Job: hold a stack of magnetic seal rings and bearing rings down in a 95 mm bore, at the end of a 114 mm housing.

- The stack's top lies 2 mm below the housing's end face, and may come out up to 0.3 mm lower
- Six blind M4 threads in the end face on a 103.5 mm circle
- A 70 mm sleeve turns through the middle; the topmost ring is a magnetic pole whose field must go to that sleeve across its own small gap
- A 96 mm flange turns with the sleeve, 6 mm above the end face
- The whole end rises through a 122 mm opening
- Air below, vacuum above: 0.1 MPa on the 95 mm bore pushes the stack up with 720 N
- No trapped air on the vacuum side
- 150 a year

The cap must press on the stack and never on the housing. Its 94.9 mm spigot enters the bore by 2 mm, and its flange stays 0.5 mm clear of the end face. A stack 0.3 mm short is therefore still clamped, and the open gap lets the air out from under the flange.

304 is the choice because it is not magnetic: a magnetic cap would offer the pole's field a second way to the sleeve. The bore is 74 mm, 2 mm clear of the sleeve all round.

Height is tight. The cap ends 4 mm above the housing, which leaves 2 mm under the turning flange, so the six M4 screws are countersunk flush. They are of the vented kind, drilled through, so that no air stays under their tips in the blind threads. They share 720 N, only 120 N each.

It is turned in one piece, then drilled. The 116 mm outside covers the housing's edge and passes the 122 mm opening with 3 mm to spare.

CAD program (FreeCAD, mm):

```python
"""Main seal retainer."""

import math
import FreeCAD as App
import Part
from FreeCAD import Vector

CLEAR = {3: 3.4, 4: 4.5, 5: 5.5, 6: 6.6, 8: 8.5}
COUNTERSINK = {3: 6.72, 4: 8.96}  # ISO 10642
EDGE = 0.5  # chamfer and lead-in
CLAMP_GAP = 0.5  # left under the flange, so that the cap still bears on a stack that comes out short by less than this


def ring(circle, count, start=0):
    """Points evenly spaced on a bolt circle."""
    return [polar(circle / 2, start + k * 360 / count) for k in range(count)]


def polar(radius, angle):
    return radius * math.cos(math.radians(angle)), radius * math.sin(math.radians(angle))


MAIN_BEARING = (60, 95, 18)
MAIN_LAND = 70
RETAINER_SPIGOT, RETAINER_T = 2, 4
HOUSING_D = 114
MAIN_RETAINER_SCREWS = ring(103.5, 6)


def retainer_profile(land, seat, outside):
    return [(land + 4, -RETAINER_SPIGOT), (seat - 0.1, -RETAINER_SPIGOT), (seat - 0.1, CLAMP_GAP), (outside, CLAMP_GAP), (outside, RETAINER_T), (land + 4, RETAINER_T)]


MAIN_RETAINER = retainer_profile(MAIN_LAND, MAIN_BEARING[1], HOUSING_D + 2)


def down(points, z):
    """Places of holes and screws that enter a face from above."""
    return [Vector(x, y, z) for x, y in points]


def chamfered(profile):
    """A turned profile as radius, height, with its square outside corners broken wherever both faces are long enough."""
    points, out = [(d / 2, z) for d, z in profile], []
    for a, b, c in zip(points[-1:] + points, points, points[1:] + points[:1]):
        before, after = math.dist(a, b), math.dist(b, c)
        convex = (b[0] - a[0]) * (c[1] - b[1]) - (b[1] - a[1]) * (c[0] - b[0]) > 0
        square = (a[0] == b[0] or a[1] == b[1]) and (b[0] == c[0] or b[1] == c[1])
        if convex and square and b[0] > 0 and min(before, after) > 3.2 * EDGE:
            out += [tuple(q + (p - q) * EDGE / length for p, q in zip(end, b)) for end, length in ((a, before), (c, after))]
        else:
            out.append(b)
    return out


def section(profile):
    """The half section of a round piece, to be revolved."""
    points = [Vector(r, 0, z) for r, z in chamfered(profile)]
    return Part.Face(Part.makePolygon(points + points[:1]))


def drill(shape, places, diameter, depth):
    return shape.cut([Part.makeCylinder(diameter / 2, depth, p - Vector(0, 0, depth)) for p in places])


def cone(shape, places, diameter, depth):
    return shape.cut([Part.makeCone(diameter / 2 - depth, diameter / 2, depth, p - Vector(0, 0, depth)) for p in places])


def countersink(shape, places, size, depth):
    shape = drill(shape, places, CLEAR[size], depth)
    return cone(shape, places, COUNTERSINK[size], (COUNTERSINK[size] - CLEAR[size]) / 2)


profile = MAIN_RETAINER
screws = MAIN_RETAINER_SCREWS
size = 4

retainer = section(profile).revolve(Vector(0, 0, 0), Vector(0, 0, 1), 360)
retainer = countersink(retainer, down(screws, RETAINER_T), size, RETAINER_T)

result = retainer.removeSplitter()
Part.show(result)
```
